A servo motor of 3.2 kg has to be joined to the back of a planetary reducer in a robot's shoulder, in line and 28 mm apart, and 900 of these joining pieces are needed a year. Measured from the reducer's back face, the reducer offers a 44 mm spigot 3 high and four M5 threads on a 60 circle, on the x and y axes; the servo, 80 mm square and 106 across its corners, has a 70 mm pilot 3 high and four M5 holes on a 90 circle, at 45°. Between them turns a 40 mm collet, whose clamping screw lies at x 14.5, 13 back, and is tightened from +y with a 4 mm key once both units are on; the servo's torque peaks at 7.16 N m, and grease and dust must stay apart.

Shaft alignment decides this piece, so it is milled from 6061 aluminium with both pilots bored in one set-up. The 44 mm bore runs right through: it centres the reducer and leaves 2 mm round the collet.

The block is 82 mm square with corners cut to 106, like the servo's flange. The reducer's screws go in first, from the servo's side. Their counterbores are 18 deep and leave 10 of grip, and they lie inside the 70 mm pilot recess, so the servo covers them. The servo's M5 threads are 14 deep.

A 5 mm hole from the side leads the key to the collet's screw. Its mouth is threaded M6 for a plug. The thread is only 7.5 deep, well short of the bore, so the plug cannot be screwed through into the turning collet.

The model, in build123d:

```python
"""Motor adapter. z = 0 lies on the reducer; the servo sits on the underside."""

import functools
import math
from types import SimpleNamespace
from build123d import *

PITCH = {3: 0.5, 4: 0.7, 5: 0.8, 6: 1.0, 8: 1.25}
TAP_DRILL = {3: 2.5, 4: 3.3, 5: 4.2, 6: 5.0, 8: 6.8}
CLEAR = {3: 3.4, 4: 4.5, 5: 5.5, 6: 6.6, 8: 9.0}
COUNTERBORE = {3: 6.0, 4: 8.0, 5: 9.5, 6: 11.0, 8: 14.5}
DRILL_POINT = 140
LEAD = 0.5  # lead-in of pilots and bores
POWER_PLUG = (18, 26, 14)
SMALL_PLUG = (13, 15, 9)
BIG_SERVO = SimpleNamespace(frame=80, flat=50, corner=106, flange=8, pilot=70, pilot_h=3, circle=90, screw=5, shaft=19, shaft_l=35,
                            stator=88, brake=36, encoder=24, cap=76, rotor=42, journal=20, bearing=(42, 12),
                            power=(POWER_PLUG, (0, -45), 0), signal=(SMALL_PLUG, (0, -136), 0))
BIG_GEAR = SimpleNamespace(ratio=21, output=63, proud=6, nose=90, nose_l=24, rim=118, rim_t=7, body=92, length=82, spigot=44,
                           rim_circle=109, rim_holes=8, out_circle=50, out_screw=6, out_depth=12, out_relief=0, out_bore=31.5, dowel=6, back_circle=60,
                           bearing=(60, 80, 10), bearings_at=(14, 38), seal=6, carrier_l=66, sun=14, neck=25, collet=(40, 86, 104), clamp=(5, 12, 14.5), motor_at=110)
ADAPTER_W, ADAPTER_L, ADAPTER_GRIP, ADAPTER_TAP = 82, BIG_GEAR.motor_at - BIG_GEAR.length, 10, 14
KEY_X, KEY_Z = BIG_GEAR.clamp[2], BIG_GEAR.length - sum(BIG_GEAR.collet[1:]) / 2  # the collet's screw is reached here
KEY_PLUG, KEY_TAP = 6, 7.5  # the thread ends short of the bore, so the plug can't fall in
FLIP = Rot(180, 0, 0)


def polar(r, angle):
    return r * math.cos(math.radians(angle)), r * math.sin(math.radians(angle))


def turn(point, angle):
    c, s = polar(1, angle)
    return point[0] * c - point[1] * s, point[0] * s + point[1] * c


def circle_of(d, count, start=0):
    return [polar(d / 2, start + 360 * k / count) for k in range(count)]


def polygon(points, plane=Plane.XY):
    return plane * Face(Wire.make_polygon([(x, y, 0) for x, y in points]))


def half_section(points):
    """(radius, z) points, to be revolved about z."""
    return polygon(points, Plane.XZ)


def steps(*rows):
    """Half section of a solid of steps: (diameter, from z, to z), in order along the axis."""
    return half_section([(0, rows[0][1]), *((d / 2, z) for d, *ends in rows for z in ends), (0, rows[-1][2])])


def drill_depth(d, thread):
    """Full-diameter depth of the tap drill under a thread that deep."""
    return thread + 3 * PITCH[d]


def point_of(d):
    return d / 2 / math.tan(math.radians(DRILL_POINT / 2))


@functools.cache
def drilled(d, depth):
    with BuildPart() as hole:
        revolve(half_section([(0, 0), (d / 2, 0), (d / 2, -depth), (0, -depth - point_of(d))]), Axis.Z)
    return hole.part


@functools.cache
def tapped(d, depth):
    with BuildPart() as hole:
        revolve(steps((d, 0, -depth)), Axis.Z)
        add(drilled(TAP_DRILL[d], drill_depth(d, depth)))
    return hole.part


@functools.cache
def counterbored(d, sunk, depth):
    with BuildPart() as hole:
        revolve(steps((COUNTERBORE[d], 0, -sunk), (CLEAR[d], -sunk, -depth)), Axis.Z)
    return hole.part


@functools.cache
def bored(d, depth):
    """A flat-bottomed seat with its lead-in."""
    with BuildPart() as hole:
        revolve(half_section([(0, 0), (d / 2 + LEAD, 0), (d / 2, -LEAD), (d / 2, -depth), (0, -depth)]), Axis.Z)
    return hole.part


def under(z, points=((0, 0),)):
    return Locations(*(Pos(x, y, z) * FLIP for x, y in points))


def cut(tool):
    add(tool, mode=Mode.SUBTRACT)


def clipped_square(side, across_corners, z=0):
    h, c = side / 2, across_corners / math.sqrt(2) - side / 2
    return polygon([turn(p, 90 * k) for k in range(4) for p in ((h, -c), (h, c))], Plane.XY.offset(z))


ADAPTER_SCREWS = circle_of(BIG_GEAR.back_circle, 4)
SERVO_SCREWS = circle_of(BIG_SERVO.circle, 4, 45)
ADAPTER_KEY_WAY, KEY_DEPTH = Pos(KEY_X, ADAPTER_W / 2, KEY_Z) * Rot(-90, 0, 0), 30

with BuildPart() as adapter:
    extrude(clipped_square(ADAPTER_W, BIG_SERVO.corner), ADAPTER_L, dir=(0, 0, -1))
    cut(bored(BIG_GEAR.spigot, ADAPTER_L))
    with under(-ADAPTER_L):
        cut(bored(BIG_SERVO.pilot, BIG_SERVO.pilot_h + LEAD))
    with under(-ADAPTER_L, ADAPTER_SCREWS):
        cut(counterbored(5, ADAPTER_L - ADAPTER_GRIP, ADAPTER_L))
    with under(-ADAPTER_L, SERVO_SCREWS):
        cut(tapped(5, ADAPTER_TAP))
    with Locations(ADAPTER_KEY_WAY):
        cut(tapped(KEY_PLUG, KEY_TAP))
        cut(drilled(TAP_DRILL[KEY_PLUG], KEY_DEPTH))

result = adapter.part
```
